A generator cabinet has a front and a rear panel that need joining along both upper side edges. The same member backs the lid and the top of the side cover. Measure along the cabinet from its middle, and down from the member's top face.

- The inward flanges of the two panels leave 428 mm between them.
- The lid lies on the top face; its skirt and the side cover lie outside the member.
- M4 screws enter from the side at ±62 and ±186 mm: the lid's 15.8 mm down, the cover's 35.8 mm down.
- On the right, two M3 standoffs for the lid switch sit 143 and 167 mm forward, 31.8 mm down.
- The switch's plunger rises to the lid 155 mm forward; its near side is 21 mm in from the member's outer side.
- A rib on the cover's inner face begins 49.8 mm down and must stay clear.
- Lifting puts up to 100 N into each side.
- Indoors, -10 to 50 °C.
- 1,000 a year, for left and right.

The screws enter from the side and the lid rests on top, so an angle serves both. It is cut from 1.21 mm DC01 sheet and folded once, then welded between the panels and powder coated with them.

The upright leg is 48 mm deep. That takes in both screw rows and ends 1.8 mm above the cover's rib. The top leg is 20 mm wide, carries the lid and clears the switch's plunger by 1 mm.

If all 100 N pulled at mid-length, the moment would be 100 × 428/4 = 10,700 N mm. The upright leg alone has 1.21 × 48²/6 = 465 mm³, so the stress is 23 MPa, low for this steel.

A sheet this thin holds under two M4 threads, so the eight screw holes are 5.4 mm, for pressed-in nuts. The screw pattern is symmetrical, and the same piece turned round fits the left side. There the two 4.2 mm standoff holes stay empty, which costs less than a second version.

The model, in build123d:

```python
"""Top rail, drawn in its place on the right of the cabinet.

x runs from the cabinet's middle to the right, y from its middle to the rail's front end, and z up from the soles of its feet;
the rail's top face lies at z = 418.79.
"""

from build123d import *

RIGHT = (1, 0, 0)
SIDES = (1, -1)
CLINCH_HOLE = {3: 4.2, 4: 5.4}
WIDTH, DEPTH, HEIGHT = 210, 460, 420
SHEET = 1.21
BEND_R = 2
FLANGE = 16
MID_Y = DEPTH / 2
FRAME_X, FRAME_TOP = WIDTH / 2 - SHEET, HEIGHT - SHEET
RAIL_L = DEPTH - 2 * FLANGE
TOP_RAIL_W, TOP_RAIL_H = 20, 48  # the upright leg ends just above the side cover's rib
COVER_SCREW_PITCH = 124
LID_SCREW_Z = 403
UPPER_SCREW_Z = 383
SCREW_ROW = [(k - 1.5) * COVER_SCREW_PITCH for k in range(4)]
INTERLOCK_X = 72
INTERLOCK_PITCH = 24
INTERLOCK_REACH = FRAME_X - INTERLOCK_X
LID_SWITCH_Y = 385
LID_SWITCH_Z = FRAME_TOP - INTERLOCK_REACH
LID_STANDOFFS = [(FRAME_X, LID_SWITCH_Y + s * INTERLOCK_PITCH / 2, LID_SWITCH_Z) for s in SIDES]


def facing(origin, way):
    """A place whose z points along way."""
    return Plane(origin, z_dir=way).location


def folded(plane, *corners, t=SHEET, r=BEND_R):
    """The section of a folded sheet, from the corners of its outer face, taken anticlockwise."""
    outer = [Vector(c) for c in corners]
    normals = [(b - a).normalized().rotate(Axis.Z, 90) for a, b in zip(outer, outer[1:])]
    shifts = [normals[0], *(a + b for a, b in zip(normals, normals[1:])), normals[-1]]
    inner = [p + s * t for p, s in zip(outer, shifts)]
    with BuildSketch() as sketch:
        Polygon(*outer, *inner[::-1], align=None)
        for face, radius in ((inner, r), (outer, r + t)):
            fillet([sketch.vertices().sort_by_distance(corner)[0] for corner in face[1:-1]], radius)
    return plane * sketch.sketch


with BuildPart() as rail:
    extrude(folded(Plane.XZ, (FRAME_X, FRAME_TOP - TOP_RAIL_H), (FRAME_X, FRAME_TOP), (FRAME_X - TOP_RAIL_W, FRAME_TOP)),
            RAIL_L / 2, both=True)
    with Locations(*[facing((FRAME_X, y, z), RIGHT) for y in SCREW_ROW for z in (LID_SCREW_Z, UPPER_SCREW_Z)]):
        Hole(CLINCH_HOLE[4] / 2, SHEET)
    with Locations(*[facing((x, y - MID_Y, z), RIGHT) for x, y, z in LID_STANDOFFS]):
        Hole(CLINCH_HOLE[3] / 2, SHEET)

result = rail.part
```
